A sliding contact is wanted, 100,000 a year, to join a carbon track to a collector strip so that a micro servo can read its position. It rides under a plastic slider 4.4 mm long, in a channel 1.45 mm wide whose flat roof is 0.6 mm above the board, with a 0.5 mm peg 1.7 mm in front of the slider's middle; across the channel, measured from its centreline, the track runs from -0.85 to 0.05 mm and the collector from 0.25 to 0.85 mm, both 0.04 mm thick. Contact must hold for 50 hours of small, fast movements while the slider rises and falls by 0.03 mm, with about 0.03 N in all so that the printed track lasts.

Light, steady pressure from a long soft spring suits a printed track, so this is 0.05 mm phosphor bronze, stamped, formed and plated. The flat base, 1.4 mm wide, fits the channel, and its 0.6 mm hole drops over the peg. The peg's end is then melted into a 0.9 mm head, which holds the base to the roof; on a bare peg the fingers' push would tip the heel down and the pressure would be lost.

From the base the arm slopes down at 10° and touches the strips 2.97 mm behind the bend. Formed 6° steeper than it sits, it is pressed back 0.3 mm. Its three fingers, 0.8 mm wide in all, then give 3 x 110,000 x (0.8 x 0.05³ / 12) x 0.3 / 2.97³ = 0.03 N. A height change of 0.03 mm alters that by a tenth.

Two fingers, 0.3 and 0.2 mm wide, run on the carbon, so one keeps contact if the other lifts. The third, 0.3 mm wide, runs on the collector. With the slider centred, all lie 0.15 mm inside the strips' edges. The tips curl up, so they slide both ways without digging in.

The model, in OpenSCAD:

```openscad
// Wiper.

$fn = 96;

FOOT_WAY_H = 1.5;
FOOT_GAP = 0.03;
SLIDER_L = 4.4;
FOOT_Z = 0.6;
FOOT_TOP = FOOT_WAY_H - FOOT_GAP;
PEG_X = -1.7;
WIPER_T = 0.05;
WIPER_W = 1.4;
WIPER_HOLE = 0.6;
WIPER_HEEL = -2.15;
WIPER_ROOT = -1.2;
FINGER_ROOT = -0.8;
WIPER_SLOPE = 10;
WIPER_BEND_R = 0.4;
WIPER_TOE = 0.2;
FINGERS = [[-0.55, 0.3], [-0.2, 0.2], [0.55, 0.3]];  // middle and width: two on the carbon, one on the collector
FILM_T = 0.04;  // printed ink
WIPER_ARM = (FOOT_Z - FILM_T - WIPER_T - (2 * WIPER_BEND_R + WIPER_T) * (1 - cos(WIPER_SLOPE))) / sin(WIPER_SLOPE);

r = WIPER_BEND_R + WIPER_T / 2;

// unit vectors along and square to a heading
function along(a) = [cos(a), sin(a)];
function square_to(a) = [-sin(a), cos(a)];

// centres of the two bends
knee = [WIPER_ROOT, FOOT_Z - WIPER_T / 2 - r];
contact = knee + 2 * r * square_to(-WIPER_SLOPE) + WIPER_ARM * along(-WIPER_SLOPE);

// one face of the strip, s above its middle line, from heel to toe
function face(s) = concat(
    [[WIPER_HEEL, FOOT_Z - WIPER_T / 2 + s]],
    [for (a = [0 : -1 : -WIPER_SLOPE]) knee + (r + s) * square_to(a)],
    [for (a = [-WIPER_SLOPE : 1 : 2 * WIPER_SLOPE]) contact - (r - s) * square_to(a)],
    [contact - (r - s) * square_to(2 * WIPER_SLOPE) + WIPER_TOE * along(2 * WIPER_SLOPE)]
);

module strip() {
    top = face(WIPER_T / 2);
    bottom = face(-WIPER_T / 2);
    rotate([90, 0, 0])
        linear_extrude(WIPER_W, center = true)
            polygon(concat(bottom, [for (i = [len(top) - 1 : -1 : 0]) top[i]]));
}

module finger_gaps() {
    for (i = [0 : len(FINGERS) - 2]) {
        y0 = FINGERS[i][0];
        w0 = FINGERS[i][1];
        y1 = FINGERS[i + 1][0];
        w1 = FINGERS[i + 1][1];
        gap = y1 - y0 - (w0 + w1) / 2;
        translate([FINGER_ROOT, y0 + (w0 + gap) / 2])
            hull() {
                circle(gap / 2);
                translate([SLIDER_L - gap, 0]) circle(gap / 2);
            }
    }
}

difference() {
    strip();
    linear_extrude(2 * FOOT_TOP, center = true) {
        finger_gaps();
        translate([PEG_X, 0]) circle(WIPER_HOLE / 2);
    }
}
```
